Each wheel motor of a window cleaning robot drives its gearbox through a worm. All lengths are from the motor's face.

The motor's steel shaft is 2.3 mm across and ends at 12 mm; a boss round it is 2 mm high. The mating wheel is acetal, with 50 right-hand teeth of module 0.6 and a pitch diameter of 30.6 mm. Its axis crosses 18.3 mm from the motor's, at 18.4 mm, and it must turn once for 25 turns of the motor. Beyond it, from 28.2 to 31.2 mm, a ball bearing of 3 mm bore takes the thrust; its inner ring is 4.3 mm across outside.

The worm runs in grease at about 8,750 rpm, both ways. A stall brings 0.028 N m and 32 N of thrust. We need 100,000 a year.

Fifty teeth at 25 to 1 call for two starts. On a pitch diameter of 6 mm they climb at 11.5°, steep enough for about 70% efficiency in grease. The thread is 7.2 mm across, 4.5 at its root and 12 mm long, round the wheel's middle.

The flanks slide at 2.8 m/s on acetal, so they must be smooth and shed heat. Brass C360 does both and turns quickly. Bore, thread and journal are cut in one chucking, because any run-out would beat at motor speed.

The hub is pressed onto the motor's shaft. Its blind bore is 9 mm deep, and the shaft's end stops on the floor, which places the thread without a gauge and leaves 1 mm over the boss. The bore is 2.28 mm; that stretches the brass by about 0.9%, past its yield, so the grip needs a test.

A 4.2 mm neck bears on the bearing's inner ring alone. The journal is 2.97 mm, which leaves a film's width for retaining compound.

The model, in build123d:

```python
"""Worm. Along z from the hub's end; two right-hand starts."""

import math
from build123d import *

LEAD_IN = 0.3
SPUR_MODULE = 0.96
PINION_TEETH = 10
GEAR_TEETH = 50
WORM_MODULE, WORM_STARTS, WORM_TEETH, WORM_PITCH_D = 0.6, 2, 50, 6
WORM_ANGLE = math.degrees(math.asin(WORM_STARTS * WORM_MODULE / WORM_PITCH_D))
WORM_PITCH = round(math.pi * WORM_MODULE / math.cos(math.radians(WORM_ANGLE)), 3)
WORM_LEAD = WORM_STARTS * WORM_PITCH
WORM_WHEEL_D = WORM_TEETH * WORM_MODULE / math.cos(math.radians(WORM_ANGLE))
MOTOR_X = 42
MOTOR_FACE_Y = -2
SPUR_DISTANCE = SPUR_MODULE * (PINION_TEETH + GEAR_TEETH) / 2
COUNTER_X = MOTOR_X - (WORM_PITCH_D + WORM_WHEEL_D) / 2
COUNTER_Y = math.sqrt(SPUR_DISTANCE**2 - COUNTER_X**2)
WORM_Y, WORM_HUB_D, WORM_HUB_L, WORM_THREAD_L, WORM_NECK_D, WORM_NECK_L, JOURNAL_D, JOURNAL_L = 1, 4.4, 9, 12, 4.2, 4.2, 2.97, 3
MOTOR_SHAFT_L = 12
WORM_BORE_D, WORM_BORE_L = 2.28, MOTOR_FACE_Y + MOTOR_SHAFT_L - WORM_Y  # pressed on until the shaft's end meets the bore's flat floor
WORM_OD, WORM_ROOT_D = WORM_PITCH_D + 2 * WORM_MODULE, WORM_PITCH_D - 2.5 * WORM_MODULE
WORM_GAP = 0.4  # the groove's width at its root
WORM_L = WORM_HUB_L + WORM_THREAD_L + WORM_NECK_L + JOURNAL_L


def rod(at, d, z0, z1):
    """A plain cylinder from z0 to z1."""
    return Solid.make_cylinder(d / 2, abs(z1 - z0), Plane((*at, min(z0, z1))))


def lead_in(at, d, z0, z1):
    return Solid.make_cone(d / 2 + LEAD_IN, d / 2 - LEAD_IN, 2 * LEAD_IN, Plane((*at, z0), x_dir=(1, 0, 0), z_dir=(0, 0, z1 - z0)))


def bore(at, d, z0, z1):
    """A seat that grips, without draft, from its mouth at z0 to z1."""
    return rod(at, d, z0, z1).fuse(lead_in(at, d, z0, z1))


def profile(*corners):
    """A section in the XZ plane through (x, z) or (x, z, corner radius)."""
    face = Face(Wire.make_polygon([(c[0], 0, c[1]) for c in corners]))
    for x, z, r in (c for c in corners if len(c) == 3):
        face = face.fillet_2d(r, [face.vertices().sort_by_distance((x, 0, z))[0]])
    return face


def turned(section, at=(0, 0)):
    return Solid.revolve(section, 360, Axis.Z).translate((*at, 0))


hub, tip, root, neck, journal = WORM_HUB_D / 2, WORM_OD / 2, WORM_ROOT_D / 2, WORM_NECK_D / 2, JOURNAL_D / 2
z1, z2, z3 = WORM_HUB_L, WORM_HUB_L + WORM_THREAD_L, WORM_L - JOURNAL_L
mouth = WORM_GAP / 2 + (tip + 0.2 - root) * math.tan(math.radians(20))
groove = profile((root, -WORM_GAP / 2), (tip + 0.2, -mouth), (tip + 0.2, mouth), (root, WORM_GAP / 2))
turn = Solid.sweep(groove, Wire([Edge.make_helix(WORM_LEAD, WORM_LEAD, root)]), is_frenet=True)
with BuildPart() as worm:
    add(turned(profile((0, 0), (hub - LEAD_IN, 0), (hub, LEAD_IN), (hub, z1), (tip - 1, z1), (tip, z1 + 1), (tip, z2), (neck, z2), (neck, z3), (journal, z3), (journal, WORM_L - LEAD_IN), (journal - LEAD_IN, WORM_L), (0, WORM_L))))
    for k in range(-5, 4):
        add(turn.translate((0, 0, COUNTER_Y - WORM_Y + k * WORM_PITCH)), mode=Mode.SUBTRACT)
    add(bore((0, 0), WORM_BORE_D, 0, WORM_BORE_L), mode=Mode.SUBTRACT)

result = worm.part
```
